This part closes the front of a stepper motor, carries its front bearing and bolts it to the machine. Measure from the face on the stator stack, forwards.

- Stack: 35 mm H6 bore, 56.4 mm square outline, its corners hollowed to 19.1 mm from the centrelines to let the bracket's screws in. The rotor runs in that bore with 0.07 mm a side, so the bearing must be true to it.
- Bearing: 26 mm across, 8 wide, front face at 8.5 mm. It pushes forwards with up to 50 N and sideways with 99 N. Only its outer ring may touch.
- Coil ends: an octagonal ring, flats 18.7 and 25.7 mm from the axis, 6.2 mm high.
- Bracket: meets us at 11 mm; 38.1 mm pilot bore, M5 screws on a 47.14 mm square, their 8.5 mm heads on our side.
- Four M3 tie screws at ±15.8, ±25.4 mm; heads 5.4 mm across and 2.3 high, seated at 8 mm.
- Shaft: 10 mm, passing through.

Torque is 3 N m. We need 100,000 a year.

The cap needs a hollow for the coils and a few accurate seats, so at 100,000 a year I die-cast it in A380 aluminium, paint it, and turn and drill only what mates. A 34.99 mm spigot, 1.5 mm high, centres it in the stack. The 26 mm bearing pocket is cut in the same chucking, which keeps the rotor's small gap even. The pocket's floor is relieved in the middle, so the inner ring turns free.

The coil cavity is 6.8 mm deep with 2.5° of draft. Outside it the side walls are about 1.6 mm thick at the stack. The flange is 56 mm square and 4.8 mm thick. Behind it the corners are hollowed to 19.1 mm from the centrelines, which clears the M5 heads by 0.2 mm. Pockets 3 mm deep sink the tie screws' heads 0.7 mm below the mounting face. The 38.1 mm pilot stands 1.6 mm proud, with a shallow undercut at its root so that the bracket seats on the flat face.

The part in FreeCAD (millimetres):

```python
"""Front cap."""

import FreeCAD as App
import Part
from FreeCAD import Vector
import math

FLANGE, FLANGE_T, FLANGE_R = 56, 4.8, 4.3
BOLT_PITCH, BOLT_D, BOLT_SINK = 47.14, 5.1, 5.6
PILOT_D, PILOT_H = 38.1, 1.6
UNDERCUT_D, UNDERCUT_DEPTH = 40.6, 0.12  # relief at the pilot's root
FRAME = 56.4
FRONT_L = 11
HOLLOW, HOLLOW_R, SHOULDER_R = 19.1, 4.4, 2.5  # corner hollows, for M5 cap heads: wall from the axis, inner and outer radius
TIE_X, TIE_Y = 15.8, 25.4
TIE_CLEAR = 3.3
POCKET_W, POCKET_DEPTH, POCKET_R = 6.6, 3, 1.6
POLES = 8
BORE = 35
BEARING_D = 26
FRONT_SEAT = 8.5
RELIEF_D, RELIEF_DEPTH = 20, 0.8  # clears the inner ring
SHAFT_HOLE = 11
SPIGOT_D, SPIGOT_H, SPIGOT_RELIEF, LEAD_IN = BORE - 0.01, 1.5, 0.6, 0.3
STOCK, DRAFT, CORE_DRAFT, EDGE_R, ROOT_R = 0.4, 2, 2.5, 1.2, 0.8
CAVITY = 26.2
FRONT_CAVITY = 6.8
POLE_PITCH = 360 / POLES
FLANGE_BACK = FRONT_L - FLANGE_T
TIES = [(x * TIE_X, y * TIE_Y) for x in (-1, 1) for y in (-1, 1)]

# An outline is a list of its corner arcs, counterclockwise: (x, y, radius, first, last).
# The angles are those of the outward normal; the radius is negative in a hollow corner.


def around(arcs, count):
    """Repeats arcs `count` times about the z axis."""
    outline = []
    for i in range(count):
        turn = 360 * i / count
        c, s = math.cos(math.radians(turn)), math.sin(math.radians(turn))
        outline += [(x * c - y * s, x * s + y * c, r, first + turn, last + turn) for x, y, r, first, last in arcs]
    return outline


def outline_wire(outline, z, inset):
    """The outline at height z, moved inwards by `inset`."""
    arcs, ends = [], []
    for x, y, radius, first, last in outline:
        r, centre = radius - inset, Vector(x, y, z)
        if r > 0:
            arcs.append(Part.makeCircle(r, centre, Vector(0, 0, 1), first, last))
        else:
            arcs.append(Part.makeCircle(-r, centre, Vector(0, 0, 1), last + 180, first + 180))
        ends.append([
            centre + Vector(r * math.cos(math.radians(a)), r * math.sin(math.radians(a)), 0)
            for a in (first, last)
        ])
    edges = []
    for i, arc in enumerate(arcs):
        following = ends[(i + 1) % len(ends)]
        edges += [arc, Part.makeLine(ends[i][1], following[0])]
    return Part.Wire(edges)


def body_outline(size):
    """The square with hollow corners that stack and caps share."""
    outer, inner = size / 2 - SHOULDER_R, HOLLOW - SHOULDER_R
    return around([
        (outer, inner, SHOULDER_R, 0, 90),
        (HOLLOW + HOLLOW_R, HOLLOW + HOLLOW_R, -HOLLOW_R, 90, 0),
        (inner, outer, SHOULDER_R, 0, 90),
    ], 4)


def octagon(flat, radius):
    """An octagon whose sides lie square to the poles, `flat` from the axis."""
    x = flat - radius
    return around([(x, x * math.tan(math.pi / POLES), radius, 0, POLE_PITCH)], POLES)


def drafted(outline, start, end, angle):
    """A prism from z = start to z = end that narrows by `angle` on its way."""
    inset = abs(end - start) * math.tan(math.radians(angle))
    return Part.makeLoft([outline_wire(outline, start, 0), outline_wire(outline, end, inset)], True, True)


def turned(points):
    """A profile of (radius, z) points, revolved about the z axis."""
    profile = Part.makePolygon([Vector(r, 0, z) for r, z in points + points[:1]])
    return Part.Face(profile).revolve(Vector(0, 0, 0), Vector(0, 0, 1), 360)


def edges_at(shape, z):
    """The edges that lie level at height z."""
    return [e for e in shape.Edges if e.BoundBox.ZMin > z - 0.01 and e.BoundBox.ZMax < z + 0.01]


def cap_casting(blank, cavity_depth, seat, length):
    """Cores a cap's blank and adds the bearing boss. z = 0 seats on the stack, +z points away from it."""
    tip, lean = -SPIGOT_H, math.tan(math.radians(CORE_DRAFT))
    boss, pocket, floor = SPIGOT_D / 2 + STOCK, BEARING_D / 2 - 0.75 * STOCK, seat - STOCK
    boss_cone = turned([(0, tip), (boss, tip), (boss + (cavity_depth - tip) * lean, cavity_depth), (0, cavity_depth)])
    core = turned([
        (0, tip), (pocket, tip), (pocket - (floor - tip) * lean, floor), (RELIEF_D / 2 + 0.5, floor),
        (RELIEF_D / 2, seat + RELIEF_DEPTH), (SHAFT_HOLE / 2 + 0.2, seat + RELIEF_DEPTH),
        (SHAFT_HOLE / 2, length), (0, length),
    ])
    casting = blank.cut(drafted(octagon(CAVITY, 2), -STOCK, cavity_depth, CORE_DRAFT))
    casting = casting.fuse(boss_cone).removeSplitter()
    casting = casting.makeFillet(ROOT_R, edges_at(casting, cavity_depth))
    return casting.cut(core)


def front_blank():
    floor, top = FRONT_L - POCKET_DEPTH, FRONT_L + STOCK
    side = FLANGE - 2 * (floor - FLANGE_BACK) * math.tan(math.radians(DRAFT))
    reach, edge = TIE_X + POCKET_W, side / 2
    corner = FLANGE / 2 - FLANGE_R
    flange = around([(corner, corner, FLANGE_R, 0, 90)], 4)

    # half of the face: a corner, two pockets with rounded mouths, a corner
    face_r = FLANGE_R - (FLANGE - side) / 2
    mouth = POCKET_W / 2 + POCKET_R
    half = [(corner, corner, face_r, 0, 90)]
    for x in (TIE_X, -TIE_X):
        half += [
            (x + mouth, edge - POCKET_R, POCKET_R, 90, 180),
            (x, TIE_Y, -POCKET_W / 2, 180, 0),
            (x - mouth, edge - POCKET_R, POCKET_R, 0, 90),
        ]
    half.append((-corner, corner, face_r, 90, 180))
    face = around(half, 2)

    # the corners run the flange's full height, the pockets sit in the middle
    middle = Part.makeBox(2 * reach, 2 * FLANGE, 2 * POCKET_DEPTH, Vector(-reach, -FLANGE, floor))
    pockets = drafted(face, floor, top, DRAFT).common(middle)
    front = drafted(flange, FLANGE_BACK, top, DRAFT).cut(middle).fuse(pockets).removeSplitter()
    front = front.makeFillet(EDGE_R, edges_at(front, top))

    pilot = Part.makeCylinder(PILOT_D / 2 + STOCK, PILOT_H, Vector(0, 0, FRONT_L))
    body = drafted(body_outline(FLANGE), FLANGE_BACK, -STOCK, DRAFT)
    return body.fuse(front).fuse(pilot).removeSplitter()


def front_casting():
    return cap_casting(front_blank(), FRONT_CAVITY, FRONT_SEAT, FRONT_L + PILOT_H)


def turned_seats(seat):
    """What the lathe takes from a cap's inner side: end face, spigot and bearing pocket."""
    spigot, pocket, tip = SPIGOT_D / 2, BEARING_D / 2, -SPIGOT_H
    return turned([
        (0, tip - 1), (FRAME, tip - 1), (FRAME, 0), (CAVITY - 1, 0), (CAVITY - 1, SPIGOT_RELIEF),
        (spigot, SPIGOT_RELIEF), (spigot, tip + LEAD_IN), (spigot - LEAD_IN, tip),
        (pocket + LEAD_IN, tip), (pocket, tip + LEAD_IN), (pocket, seat), (0, seat),
    ])


pilot, top = PILOT_D / 2, FRONT_L + PILOT_H
turned_front = turned([
    (pilot, FRONT_L - UNDERCUT_DEPTH), (UNDERCUT_D / 2, FRONT_L), (FRAME, FRONT_L), (FRAME, top),
    (pilot - LEAD_IN, top), (pilot, top - LEAD_IN),
])

result = front_casting().cut(turned_seats(FRONT_SEAT)).cut(turned_front)

for x in (-BOLT_PITCH / 2, BOLT_PITCH / 2):
    for y in (-BOLT_PITCH / 2, BOLT_PITCH / 2):
        sink = Part.makeCone(0, BOLT_SINK / 2, BOLT_SINK / 2, Vector(x, y, FRONT_L - BOLT_SINK / 2))
        result = result.cut(Part.makeCylinder(BOLT_D / 2, FRONT_L, Vector(x, y, 0))).cut(sink)

for x, y in TIES:
    result = result.cut(Part.makeCylinder(TIE_CLEAR / 2, FRONT_L + 1, Vector(x, y, -1)))

result = result.removeSplitter()
Part.show(result)
```
